Compressed air reaches the top of a robot's forearm through a 10 mm hole, in a 4 mm tube. Design the housing that turns it forward and holds the outlet fitting.

Datum: that hole, on a flat seat, x toward the tool. M3 threads, 6 mm deep, are at x −5 and x 32, 13.5 mm to each side. Raised marks on the forearm begin at x −12 and x 40, and the seat is flat for 20 mm to each side.

The fitting is a bulkhead type with an M8 × 0.75 thread, 10 mm long, and a nut 13 mm across and 4 mm thick. The tube must not bend tighter than 12 mm. Users push hoses in and pull them out by hand.

200 a year, for dry rooms.

The tube comes straight up and should leave forward. I lean the front face back by 21°, so the fitting points forward and slightly up. The tube then turns through 69° instead of 90°, and the hose to the tool starts clear of the forearm.

The fitting sits 18 mm up that face in an 8.4 mm hole. The wall is 3 mm, which leaves 7 mm of thread inside for the 4 mm nut. The roof rises from the low rear toward the front, where the fitting needs the height.

The hood runs from x −10.5 to x 37.5 and is 36 mm wide, so it stays between the raised marks and on the seat. Four M3 × 10 screws hold it through 5 mm feet, with notches above the heads for the key.

A hollow shape with a leaning face and deep notches is awkward to mould. At 200 a year I print it in PA12 and paint it.

The part in build123d (millimetres):

```python
"""Hood. x points toward the tool, y up and z to the side; the air hole's centre on the seat, the datum, is at x 147.5, y 40, z 0."""

import math
from build123d import *

DRAFT = 1
CLEAR = {3: 3.4, 4: 4.5, 5: 5.5, 6: 6.6, 8: 9}


def polar(r, angle, about=(0, 0)):
    return about[0] + r * math.cos(math.radians(angle)), about[1] + r * math.sin(math.radians(angle))


def grid(xs, ys):
    return [(x, y) for x in xs for y in ys]


def both(v, about=0):
    return about - v, about + v


HOOD_Y, HOOD_FROM, HOOD_TO, HOOD_TOP, HOOD_HALF = 40, 137, 185, 66.5, 18
HOOD_SCREWS = grid((142.5, 179.5), both(13.5))
FITTING_ANGLE, FITTING_UP = 21, 18  # up the hood's front face
FITTING_AT = polar(FITTING_UP, 90 + FITTING_ANGLE, (HOOD_TO, HOOD_Y))
ALONG_X = Rot(0, 90, 0)


def round_off(sketch, *corners):
    """Fillets the corners of the sketch in hand that lie nearest to each (x, y, radius)."""
    for x, y, r in corners:
        fillet(sketch.vertices().sort_by_distance((x, y, 0))[0], r)


def outline(*corners):
    """A polygon through (x, y) or (x, y, radius) corners."""
    with BuildSketch() as shape:
        Polygon(*[c[:2] for c in corners], align=None)
        round_off(shape, *[c for c in corners if len(c) > 2 and c[2]])
    return shape.sketch


def disc(d, at=(0, 0)):
    with BuildSketch() as shape:
        with Locations(at):
            Circle(d / 2)
    return shape.sketch


def slots(points, d, travel, angle=0):
    with BuildSketch() as shape:
        with Locations(*points):
            SlotCenterToCenter(travel, d, rotation=angle)
    return shape.sketch


def inset(sketch, by):
    with BuildSketch() as shape:
        add(sketch)
        offset(amount=-by)
    return shape.sketch


def drawn(sketch, start, end, draft=0, edge=0):
    """The sketch extruded along z from start to end, narrowing by the draft, with the far edge rounded."""
    with BuildPart() as part:
        extrude(sketch, amount=abs(end - start), dir=(0, 0, 1), taper=draft)
        if edge:
            fillet(part.faces().sort_by(Axis.Z)[-1].edges(), edge)
    return (part.part if end > start else part.part.mirror(Plane.XY)).moved(Pos(0, 0, start))


def parted(sketch, half, edge=0, draft=DRAFT):
    """The sketch drawn to both sides of a parting at z = 0."""
    return drawn(sketch, 0, half, draft, edge) + drawn(sketch, 0, -half, draft, edge)


def along_y(sketch, start, end, **how):
    """A sketch in (x, z), extruded along y."""
    return drawn(sketch, -start, -end, **how).moved(Rot(90, 0, 0))


def box(x0=-400, x1=400, y0=-400, y1=400, z0=-400, z1=400):
    return Solid.make_box(x1 - x0, y1 - y0, z1 - z0, Plane(origin=(x0, y0, z0)))


def notch(at, angle, d):
    """A round-ended notch that runs outward from a screw."""
    return slots([polar(10, angle, at)], d, 20, angle)


HOOD_HEADS, HOOD_FRONT_WALL = HOOD_Y + 5, 3
FITTING = Pos(*FITTING_AT) * Rot(0, 0, FITTING_ANGLE) * ALONG_X

def side(wall):
    low, peak = polar(-12, 90 + FITTING_ANGLE, (HOOD_TO, HOOD_Y)), polar((HOOD_TOP + 3.5 - HOOD_Y) / math.cos(math.radians(FITTING_ANGLE)), 90 + FITTING_ANGLE, (HOOD_TO, HOOD_Y))
    shape = outline((HOOD_FROM, low[1]), low, (*peak, 6.5), (HOOD_FROM, HOOD_Y + 9, 9))
    return inset(shape, wall) if wall else shape

with BuildPart() as room:
    add(parted(side(HOOD_FRONT_WALL), HOOD_HALF - HOOD_FRONT_WALL, 2.5, 0))
    add([along_y(notch(p, math.copysign(90, p[1]), 10), 20, 80) for p in HOOD_SCREWS], mode=Mode.SUBTRACT)
with BuildPart() as hood:
    add(parted(side(0), HOOD_HALF, 5.5, 0))
    add([room.part, box(y1=HOOD_Y)], mode=Mode.SUBTRACT)
    add([along_y(notch(p, (135 if p[0] < FITTING_AT[0] else 45) * math.copysign(1, p[1]), 6.6), HOOD_HEADS, 80) for p in HOOD_SCREWS], mode=Mode.SUBTRACT)
    add([along_y(disc(CLEAR[3], p), 20, 80) for p in HOOD_SCREWS], mode=Mode.SUBTRACT)
    add(drawn(disc(8.4), -5, 1).moved(FITTING), mode=Mode.SUBTRACT)

result = hood.part
```
